The upper of two parallel links that raise a 9 kg screen has pivots 222 mm apart. Datum is the rear pivot, the link level. It straddles an elbow and a knuckle, both 28 mm wide, on pressed-in bushes of 8 mm outside diameter with 0.5 mm flanges inside. The elbow is rounded to 15 mm about its pivot, the knuckle to 10.5 mm, with a heel that should stop the link at 37° up. At 33° down the pivot lines of the two links are 14.5 mm apart, and their edges should meet there. A strut bracket, its top 10.5 mm above the pivot line, is held by 4 mm rivets 178 and 188 mm forward and pushes with up to 900 N from the strut's pin, which is on the pivot line 165 mm forward. A cover has four hooks, 6 mm wide, 62 and 199 mm forward and 5.5 to 7 mm either side of centre. The screen puts 88 N on the front pivot, and 8.6 N m of twist is shared with the lower link. Yearly number: 200,000.

Straddling two castings and covering a strut calls for a channel open downward. Pressed from 1.52 mm S355 in a progressive die, it needs only its pivot holes reamed in line after bending, then paint.

Inside it is 29.3 mm wide: 28 mm, two flanges and 0.15 mm of play a side. The flanges reach 7.25 mm below the pivot line, half of 14.5 mm, so the links' edges make the lower stop. The rear ear is larger, 8.5 mm in radius, because the strut's thrust goes through it as well.

The web's inside is at 10.5 mm, where the bracket sits. It begins 12.5 mm ahead of the rear pivot, so its corner swings at 16.3 mm and clears the elbow's 15 mm; at the front it ends 4 mm short of the pivot and lands on the knuckle's heel. Bending at the strut is 88 × 57 = 5 N m, about 18 MPa. Four 2.4 mm slots take the cover's hooks.

CAD program (CadQuery, mm):

```python
"""Upper link."""

import cadquery as cq

LINK_L = 222
PIVOT_HALF = 14
LINK_T, EAR_R, REAR_EAR_R, LINK_WEB = 1.52, 7.25, 8.5, 10.5
LINK_PLAY = 0.15  # a side, for the bushed links to go on; tightening a pin draws the ears in onto the casting
UPPER_ENDS = (12.5, 4)
BUSH_D = 8
BUSH_FLANGE = (12, 0.5)
LINK_HALF = PIVOT_HALF + LINK_PLAY + BUSH_FLANGE[1] + LINK_T
STRUT_AT = 165
BRACKET_RIVETS = (-23, -13)
RIVET_HOLE = 4.1
CLIPS = (-199, -62)
CLIP_Y = 6.5
CLIP_W = 6
CLIP_SLOT = 2.4


def block(half, top, r):
    """A long block under height top, with its upper long edges rounded."""
    return (
        cq.Workplane("XY")
        .box(LINK_L + 80, 2 * half, 60, centered=(True, True, False))
        .translate((-LINK_L / 2, 0, top - 60))
        .edges("|X and >Z")
        .fillet(r)
    )


def channel(side, half, web, t, r):
    """A bent U whose web's outside lies at height web, and whose flanges have the profile side."""
    return block(half, web, r + t).cut(block(half - t, web - t, r)).intersect(side)


def upper_link_side():
    """The side profile, drawn out to both sides of the middle plane."""
    rear, front, top = -UPPER_ENDS[0], UPPER_ENDS[1] - LINK_L, LINK_WEB + LINK_T
    half = LINK_HALF + 1
    return (
        cq.Workplane("XZ")
        .moveTo(-LINK_L / 2, 0)
        .slot2D(LINK_L + 2 * EAR_R, 2 * EAR_R)
        .extrude(half, both=True)
        .moveTo(0, 0)
        .circle(REAR_EAR_R)  # this ear takes the strut's force too
        .extrude(half, both=True)
        .moveTo(front, 0)
        .rect(rear - front, top + 1, centered=False)
        .extrude(half, both=True)
        .edges("|Y")
        .filter(lambda e: abs(e.Center().z - EAR_R) < 0.01 and -LINK_L + 1 < e.Center().x < -1)
        .fillet(1)
    )


CLIP_SLOTS = [(x, side * (CLIP_Y + 0.05 - CLIP_SLOT / 2)) for x in CLIPS for side in (1, -1)]

pivots = cq.Workplane("XZ").pushPoints([(0, 0), (-LINK_L, 0)]).circle(BUSH_D / 2).extrude(50, both=True)
clip_slots = cq.Workplane("XY").pushPoints(CLIP_SLOTS).slot2D(CLIP_W + CLIP_SLOT, CLIP_SLOT).extrude(15)
rivets = (
    cq.Workplane("XY")
    .pushPoints([(x - STRUT_AT, 0) for x in BRACKET_RIVETS])
    .circle(RIVET_HOLE / 2)
    .extrude(15)
)

link = (
    channel(upper_link_side(), LINK_HALF, LINK_WEB + LINK_T, LINK_T, LINK_T)
    .cut(pivots)
    .cut(clip_slots)
    .cut(rivets)
)

result = link
```
